The cover guards the harness where it passes from a robot's shoulder into the arm. It swings with the shoulder, so it will meet bottles and elbows, as well as steam.

Datum: x forward of the waist axis, z up from the bench, y across from the middle plane.
- The casting's rim lies at y = -97, and a gasket holds the cover's edge at y = -98.
- Rim outline: a band round radius 43 at (12, 258) and radius 61 at (50, 330).
- M4 threads: (102.6, 310.8), (76.3, 379.4), (4.1, 362.1), (-25.4, 264.6) and (38.9, 231.1).
- Keep the inside free for the harness as far as y = -110.
- The opposite ear ends at y = 115; this side should match it.

Make 1,500 a year.

Matching the other ear puts the outside at y = -115, so the cover is 17 mm deep. A wall of 2.5 mm leaves its inside at y = -112.5, which is 2.5 beyond the harness's room. ABS at that thickness is tough enough for knocks, and the yearly number carries a mould.

The sides lean in by 10° and meet the top in an 11 mm radius, so a bottle slides off instead of catching.

Five wells of 9 mm let the screw heads sit inside the outline. They open outward through the side and also toward -y, with 1.2° of draft, so a plain two-part mould forms them. The side openings drain the wells at (102.6, 310.8) and (38.9, 231.1); those of the other three point upward, so these drain only toward -y, down the 1.2° of draft. Their floors are 3 mm thick. The 5.42 mm holes grip 5.5 mm steel sleeves that reach through the gasket to the casting, so tightening can't crush foam or plastic.

CAD program (CadQuery, mm):

```python
"""Shoulder cover."""

from math import acos, atan2, cos, degrees, dist, radians, sin
import cadquery as cq

J2_HEIGHT = 330
J2_OFFSET = 50
J2_AXIS = (J2_OFFSET, J2_HEIGHT)
DRAFT = 1.2
COVER_WALL = 2.5
GASKET = 1


def polar(r, angle, centre=(0, 0)):
    return centre[0] + r * cos(radians(angle)), centre[1] + r * sin(radians(angle))


def inset(circles, by):
    return [(u, v, r - by) for u, v, r in circles]


def wrap(circles):
    """Start, middle and end of each arc of a band drawn anticlockwise round circles."""
    normals = [
        degrees(atan2(b[1] - a[1], b[0] - a[0]) - acos((a[2] - b[2]) / dist(a[:2], b[:2])))
        for a, b in zip(circles, [*circles[1:], circles[0]])
    ]
    arcs = []
    for k, (u, v, r) in enumerate(circles):
        sweep = (normals[k] - normals[k - 1]) % 360
        arcs.append([polar(r, normals[k - 1] + sweep * part, (u, v)) for part in (0, 0.5, 1)])
    return arcs


def pad(rim, circles, height, taper):
    """An outline round two circles, raised towards -Y with draft."""
    first, second = wrap(circles)
    return (
        cq.Workplane("XZ")
        .workplane(offset=rim)
        .moveTo(*first[0])
        .threePointArc(first[1], first[2])
        .lineTo(*second[0])
        .threePointArc(second[1], second[2])
        .close()
        .extrude(height, taper=taper)
    )


SHOULDER_HALF = 115
SIDE_RIM, SIDE_OUTLINE = 97, [(12, 258, 43), (*J2_AXIS, 61)]
SIDE_SCREWS = [(polar(56, angle, J2_AXIS), angle) for angle in (-20, 62, 145)] + [
    (polar(38, angle, (12, 258)), angle) for angle in (170, 315)
]
POCKET_D, COVER_SEAT = 9, 3
LIMITER_HOLE = 5.42
COVER_RIM = SIDE_RIM + GASKET


def pocket(rim, place, way, grown=0, height=40):
    """The well that a cover screw sits in; it opens sideways, along the angle way."""
    r = POCKET_D / 2 + grown
    return pad(rim, [(*place, r), (*polar(18, way, place), r + 1)], height, -DRAFT)


def side_cover_form(wall):
    height = SHOULDER_HALF - COVER_RIM - wall
    return pad(COVER_RIM, inset(SIDE_OUTLINE, wall), height, 10).faces("<Y").edges().fillet(11 - wall)


# A cover's outer body, with the wells for its screws
cover = side_cover_form(0)
for place, way in SIDE_SCREWS:
    cover = cover.cut(pocket(COVER_RIM + COVER_SEAT, place, way))

# The room inside leaves a wall round each well
room = side_cover_form(COVER_WALL)
for place, way in SIDE_SCREWS:
    room = room.cut(pocket(COVER_RIM - 2, place, way, COVER_WALL - 0.6))

holes = (
    cq.Workplane("XZ")
    .workplane(offset=COVER_RIM)
    .pushPoints([place for place, _ in SIDE_SCREWS])
    .circle(LIMITER_HOLE / 2)
    .extrude(COVER_SEAT)
)

result = cover.cut(room).cut(holes)
```
